This piece holds one spray nozzle upright at the end of a sloping tube under a drone. Its datum is the crossing of the nozzle's vertical axis with the tube's axis.

The tube is aluminium, 15.875 mm outside with a 1.5 mm wall. It rises from the nozzle at 20 degrees to level and ends 13.5 mm from the datum. A 3.2 mm cross hole runs through it fore and aft, 24.5 mm from the datum.

The bought nozzle has an M12 x 1.75 shank, threaded over 29 mm above a 19 mm collar. The collar seats 16 mm below the datum. The hose pushes into the top of the shank, which must stay free.

The nozzle weighs 36 g and is screwed in by hand. It may be knocked by the crop, and chemical mist is constant. Yearly need: 12,000.

A spigot inside the tube keeps the joint slim and leaves the tube's outside as the outer surface. The spigot is 12.7 mm across, 0.15 mm under the tube's bore, and reaches 21.5 mm in. A shoulder of the tube's own diameter stops it. One tapping screw through the tube's cross hole bites into a 2.4 mm pilot and holds it against turning and pulling out.

The nozzle goes into an upright barrel 19 mm across, matching its collar, and about 28 mm long, so nearly the whole thread is engaged and the hose inlet stands clear above. That leaves 3.5 mm of wall round the M12 thread, but only 0.9 mm where the shoulder's two pockets come closest to it. These thin spots lie where the barrel joins the shoulder, and every knock on the nozzle passes there on its way to the tube. Whether they bear it is still open: the first tapped mouldings must be knocked at the nozzle, and if they crack there, the pockets must start further from the barrel.

PA6-GF30 resists the mist and takes the thread well. One side core forms the nozzle's bore, 9.4 to 10 mm across, which is drilled to 10.2 mm and tapped afterwards. Pockets from both sides leave a 2.4 mm web in the middle of shoulder and spigot, so these cool evenly and don't sink.

The part in build123d (millimetres):

```python
"""Fork knee. Its spigot goes into the fork tube."""

import math
from build123d import *

DRAFT = 0.6  # mouldings, degrees
TAPPING_PILOT = 2.4
FORK_SLOPE = 20
BRANCH_D = 15.875
BRANCH_WALL = 1.5
KNEE_D, KNEE_UP, KNEE_DOWN, KNEE_ARM, KNEE_SEAT = 19, 13, 16, 35, 13.5
BRANCH_SCREW = 11
NOZZLE_THREAD = 12
CUT = Mode.SUBTRACT
UP = (Align.CENTER, Align.CENTER, Align.MIN)


def lean(depth, angle=DRAFT):
    return depth * math.tan(math.radians(angle))


def outline(corners, plane=Plane.XY, radius=0):
    """A sketch through corners (x, y) or (x, y, radius)."""
    if sum(a[0] * b[1] - b[0] * a[1] for a, b in zip(corners, [*corners[1:], corners[0]])) < 0:
        corners = corners[::-1]
    with BuildSketch(plane) as sketch:
        Polygon(*[c[:2] for c in corners], align=None)
        radii = {tuple(c[:2]): c[2] if len(c) > 2 else radius for c in corners}
        for r in sorted(set(radii.values()) - {0}):
            fillet([v for v in sketch.vertices() if any(radii[c] == r and math.dist(c, (v.X, v.Y)) < 1e-6 for c in radii)], r)
    return sketch.sketch


def oblong(w, h, radius=0, plane=Plane.XY, at=(0, 0)):
    return outline([(at[0] + i * w / 2, at[1] + j * h / 2) for i, j in ((-1, -1), (1, -1), (1, 1), (-1, 1))], plane, radius)


def drafted(sketch, amount, taper=DRAFT, both=False, mode=Mode.ADD):
    """Extrudes a sketch with flat and conical sides that lean in."""
    face = sketch.faces()[0]
    plane = Plane(face.center(), z_dir=face.normal_at())
    flat = plane.to_local_coords(face)
    prism = Solid.extrude_taper(flat, flat.normal_at() * abs(amount), taper)
    add([plane * (prism if side > 0 else prism.mirror(Plane.XY)) for side in ((1, -1) if both else (amount,))], mode=mode)


def rod(a, b, d, end_d=None, mode=Mode.ADD):
    """A cylinder or cone from point a to point b."""
    way = Vector(b) - Vector(a)
    with Locations(Plane(origin=a, z_dir=way).location):
        if end_d is None:
            Cylinder(d / 2, way.length, align=UP, mode=mode)
        else:
            Cone(d / 2, end_d / 2, way.length, align=UP, mode=mode)


def boss(root, tip, d, angle=DRAFT, mode=Mode.ADD):
    """A drafted boss or cored hole, d across at its tip."""
    rod(root, tip, d + 2 * lean((Vector(tip) - Vector(root)).length, angle), d, mode)


def holes(places, d, z0, z1):
    with Locations(*[(x, y, min(z0, z1)) for x, y in places]):
        Cylinder(d / 2, abs(z1 - z0), align=UP, mode=CUT)


TO_FORK = Rot(0, FORK_SLOPE - 90, 0)
tapped = True

screw, spigot = KNEE_SEAT + BRANCH_SCREW, BRANCH_D - 2 * BRANCH_WALL - 0.15
with BuildPart() as knee:
    rod((0, 0, -KNEE_DOWN), (0, 0, KNEE_UP - 2), KNEE_D)
    rod((0, 0, KNEE_UP - 2), (0, 0, KNEE_UP), KNEE_D, 9)
    with Locations(TO_FORK):
        rod((0, 0, 3), (0, 0, KNEE_SEAT - 0.3), BRANCH_D)
        rod((0, 0, KNEE_SEAT - 0.3), (0, 0, KNEE_SEAT), BRANCH_D, spigot)
        rod((0, 0, KNEE_SEAT), (0, 0, KNEE_ARM - 1), spigot)
        rod((0, 0, KNEE_ARM - 1), (0, 0, KNEE_ARM), spigot, 2)
        for side in (1, -1):
            drafted(oblong(8.5, 4.5, 2, Plane.XZ.offset(side * KNEE_D / 2), (-2, KNEE_SEAT - 4)), side * (1.2 - KNEE_D / 2), 1, mode=CUT)
            for z, d in ((KNEE_SEAT + 4, 6), (KNEE_ARM - 5, 4)):
                boss((0, side * KNEE_D / 2, z), (0, side * 1.2, z), d, 1, CUT)
        rod((0, -KNEE_D, screw), (0, KNEE_D, screw), TAPPING_PILOT, mode=CUT)
    boss((0, 0, -KNEE_DOWN), (0, 0, KNEE_UP), 9.4, mode=CUT)
    if tapped:
        holes([(0, 0)], NOZZLE_THREAD, -KNEE_DOWN, KNEE_UP)

result = knee.part
```
